- Job: closes the service opening in the back of a robot's torso, and carries the fan that cools two computers behind it.
- Datum: centre of the opening.
- Opening: 170 × 290 mm with 15 mm corners, in a curved shell 3 mm thick. The outside must be flush.
- A frame bonded behind the opening has M3 threads 68 mm to each side, 133 mm above and below the datum, square to the skin.
- Fan: 60 × 60 × 10 mm, holes on a 50 mm square, centred 48 mm above the datum. Its outer face lies about 12 mm inside the shell's inner face.
- Air must be able to enter and leave here.
- Opened now and then by one technician; indoor dust.
- 60 a year.

A plate sawn from the shell's own offcut would match the curve, but the fan's posts would have to be glued on. I print the hatch in nylon instead, with posts and vents in one piece, and paint it.

It takes the torso's outer surface and its 3 mm thickness, so it lies flush. It is 168.8 × 288.8 mm, which leaves a 0.6 mm gap all round for paint and for the scatter of the routed opening.

Four 8 mm posts reach in to the fan's face. Their 2.3 mm pilot holes take 2.9 mm tapping screws through the fan. Six slots of 56 × 3.5 mm lie in front of the fan, and six more 128 mm below give the air a second way, far enough off that it passes the computers. Together each group opens about 1,160 mm². Four 3.4 mm holes, square to the skin, take M3 screws.

A wall 1.5 mm thick, 60 × 60 mm outside, runs round the posts from the skin to the fan's face. With bare posts, the gap round the fan's rim is 4 × 60 × 12 = 2,900 mm², 2.5 times the slots in front of it, so much of the air turns back into the torso there. The posts run 0.5 mm into the wall; at 7 mm they would only graze its round corners, 0.2 mm deep at most.

CAD program (FreeCAD, mm):

```python
"""Hatch. The origin is on the floor under the middle of the robot, z is up and y points out of its back; the opening's centre is at about (0, 130, 842)."""

import math
import FreeCAD as App
import Part
from FreeCAD import Vector

FAR = 2000


def corners(a, b):
    return [(a, b), (-a, b), (-a, -b), (a, -b)]


CLEAR = {2: 2.4, 2.5: 2.9, 3: 3.4, 4: 4.5, 5: 5.5, 6: 6.6, 8: 9}
PILOT = {2.2: 1.75, 2.9: 2.3, 4.2: 3.3}  # for tapping screws in nylon
SHOULDER_Z = 1160
FORMED_WALL = 3.0
DRAFT = math.tan(math.radians(3))
TORSO_ROWS = [(335, 137, 115, 115, 2.2), (360, 138, 117, 116, 2.2), (435, 142, 122, 119, 2.2), (515, 152, 130, 125, 2.2), (600, 166, 139, 133, 2.2),
              (680, 174, 143, 138, 2.2), (780, 175, 141, 136, 2.25), (860, 174, 137, 128, 2.3), (940, 173, 135, 122, 2.5), (1010, 178, 134, 122, 2.8),
              (1080, 185, 130, 124, 3.1), (1150, 187, 121, 121, 3.4), (1195, 185, 112, 111, 3.5), (1226, 176, 99, 96, 3.5), (1248, 150, 78, 75, 3.3),
              (1259, 100, 50, 49, 2.8), (1262, 45, 25, 25, 2.3), (1263, 10, 8, 8, 2)]
HATCH, HATCH_Z, HATCH_CORNER, HATCH_SCREWS = (170, 290), 842, 15, corners(68, 133)
FAN_Y = 110
FAN_Z = 890
FAN_HOLES = corners(25, 25)
DUCT, DUCT_WALL, DUCT_CORNER = 60, 1.5, 4  # as wide outside as the fan


def bisect(values, value):
    """How many of the rising values are not above the given one."""
    return sum(v <= value for v in values)


def lengths(line):
    """The length of a polyline up to each of its points."""
    run = [0]
    for a, b in zip(line, line[1:]):
        run.append(run[-1] + math.dist(a, b))
    return run


def blended(rows, places):
    """Rows at the given places (first column), on curves that pass through the given rows and never overshoot them."""
    rates = [[(v - u) / (b[0] - a[0]) for u, v in zip(a, b)] for a, b in zip(rows, rows[1:])]
    slopes = [rates[0], *([2 * p * q / (p + q) if p * q > 0 else 0 for p, q in zip(a, b)] for a, b in zip(rates, rates[1:])), rates[-1]]
    out = []
    for place in places:
        k = min(max(bisect([r[0] for r in rows], place) - 1, 0), len(rows) - 2)
        h = rows[k + 1][0] - rows[k][0]
        t = (place - rows[k][0]) / h
        out.append([(1 + 2 * t) * (1 - t) ** 2 * a + t * (1 - t) ** 2 * h * p + t * t * (3 - 2 * t) * b + t * t * (t - 1) * h * q
                    for a, b, p, q in zip(rows[k], rows[k + 1], slopes[k], slopes[k + 1])])
    return out


def even(rows, count):
    """So many rows at even steps along the outline."""
    run = lengths([r[:2] for r in rows])
    return [r[1:] for r in blended([(s, *r) for s, r in zip(run, rows)], [run[-1] * k / (count - 1) for k in range(count)])]


def spaced(line, count):
    """Points that divide a fine polyline into equal steps."""
    run = lengths(line)
    points = []
    for k in range(count + 1):
        s = run[-1] * k / count
        i = min(bisect(run, s), len(run) - 1) - 1
        points.append(tuple(u + (v - u) * (s - run[i]) / (run[i + 1] - run[i]) for u, v in zip(line[i], line[i + 1])))
    return points


def arch(half, depth, full, lean=0.0):
    """Half of a rounded outline, from (half, 0) over (0, depth) to (-half, 0); its flanks lean in by the draft."""
    points = []
    for turn in (math.pi * k / 360 for k in range(361)):
        reach = (abs(math.cos(turn)) ** full + abs(math.sin(turn)) ** full) ** (-1 / full)
        rise = depth * reach * math.sin(turn)
        points.append(((half - lean * rise) * reach * math.cos(turn), rise))
    return points


def skin(rings, wall=0.0):
    """A smooth solid through rising rings of points, or the room that lies a wall inside it. The open rings are closed by a flat face."""
    grid, wires = [[Vector(*p) for p in r] for r in rings], []
    for i, row in enumerate(grid):
        below, above, n, points = grid[max(i - 1, 0)], grid[min(i + 1, len(grid) - 1)], len(row), []
        for j, p in enumerate(row):
            before, after = row[max(j - 1, 0)], row[min(j + 1, n - 1)]
            normal = (after - before).cross(above[j] - below[j])
            normal.normalize()
            points.append(p - normal * wall)
        if i in (0, len(grid) - 1):
            level = sum(p.z for p in points) / n
            points = [Vector(p.x, p.y, level) for p in points]
        points[0], points[-1] = [Vector(points[k].x, row[k].y, points[k].z) for k in (0, -1)]
        curve = Part.BSplineCurve()
        curve.interpolate(Points=points, Parameters=[float(k) for k in range(n)])
        wires.append(Part.Wire([curve.toShape(), Part.makeLine(points[-1], points[0])]))
    return Part.makeLoft(wires, True, False, False, 8)


def torso_line(z, half, front, back, full):
    """The back of the torso at one height, anticlockwise."""
    return arch(half, back, full, DRAFT)


def torso_section(z):
    return torso_line(*blended(even(TORSO_ROWS, 300), [z])[0])


def torso_body(wall=0.0):
    rows, steps = 56, 24
    crown = lambda y, z: z - DRAFT * abs(y) * max(z - SHOULDER_Z, 0) / (TORSO_ROWS[-1][0] - SHOULDER_Z)
    return skin([[(x, y, crown(y, row[0])) for x, y in spaced(torso_line(*row), steps)] for row in even(TORSO_ROWS, rows)], wall)


def torso_spot(x, z):
    """The point of the torso's back at x and height z, and the direction that points outward there."""
    def crossing(height):
        line = torso_section(height)
        a, b = next((a, b) for a, b in zip(line, line[1:]) if (a[0] - x) * (b[0] - x) <= 0)
        share = (a[0] - x) / (a[0] - b[0])
        return Vector(a[0] + (b[0] - a[0]) * share, a[1] + (b[1] - a[1]) * share, height), Vector(b[0] - a[0], b[1] - a[1], 0)
    at, across = crossing(z)
    outward = across.cross(crossing(z + 2)[0] - crossing(z - 2)[0])
    outward.normalize()
    return at, outward


HATCH_SPOTS = [torso_spot(x, HATCH_Z + z) for x, z in HATCH_SCREWS]


def rods(d, y, places):
    """Cylinders along y, between two depths."""
    return [Part.makeCylinder(d / 2, y[1] - y[0], Vector(x, y[0], z), Vector(0, 1, 0)) for x, z in places]


def pad(size, corner, y, z):
    """A rectangle with round corners, extruded along y; its centre is at height z."""
    box = Part.makeBox(size[0], y[1] - y[0], size[1], Vector(-size[0] / 2, y[0], z - size[1] / 2))
    return box.makeFillet(corner, [e for e in box.Edges if e.BoundBox.YLength > 1])


def slot(length, width, z):
    """A slot along x at height z, extruded along y."""
    r = width / 2
    a = length / 2 - r
    outline = [Part.LineSegment(Vector(-a, 0, z - r), Vector(a, 0, z - r)),
               Part.Arc(Vector(a, 0, z - r), Vector(a + r, 0, z), Vector(a, 0, z + r)),
               Part.LineSegment(Vector(a, 0, z + r), Vector(-a, 0, z + r)),
               Part.Arc(Vector(-a, 0, z + r), Vector(-a - r, 0, z), Vector(-a, 0, z - r))]
    return Part.Face(Part.Wire([c.toShape() for c in outline])).extrude(Vector(0, FAR, 0))


fan_posts = [(x, FAN_Z + z) for x, z in FAN_HOLES]

# keeps the fan's air from turning back round its rim
duct = pad((DUCT, DUCT), DUCT_CORNER, (FAN_Y, 200), FAN_Z)
duct = duct.cut(pad((DUCT - 2 * DUCT_WALL, DUCT - 2 * DUCT_WALL), DUCT_CORNER, (0, FAR), FAN_Z))
duct = duct.multiFuse(rods(8, (FAN_Y, 200), fan_posts)).removeSplitter()  # the posts run into the duct's wall

room = torso_body(FORMED_WALL).cut(duct)

p = pad((HATCH[0] - 1.2, HATCH[1] - 1.2), HATCH_CORNER - 0.6, (60, 200), HATCH_Z)
p = p.common(torso_body()).cut(room)

cuts = [slot(56, 3.5, z + 7 * (k - 2.5)) for z in (FAN_Z, HATCH_Z - 80) for k in range(6)]
cuts += rods(PILOT[2.9], (0, FAN_Y + 7.5), fan_posts)
for at, outward in HATCH_SPOTS:
    cuts.append(Part.makeCylinder(CLEAR[3] / 2, 8, at - outward * 6, outward))
p = p.cut(cuts).removeSplitter()

result = p
Part.show(result)
```
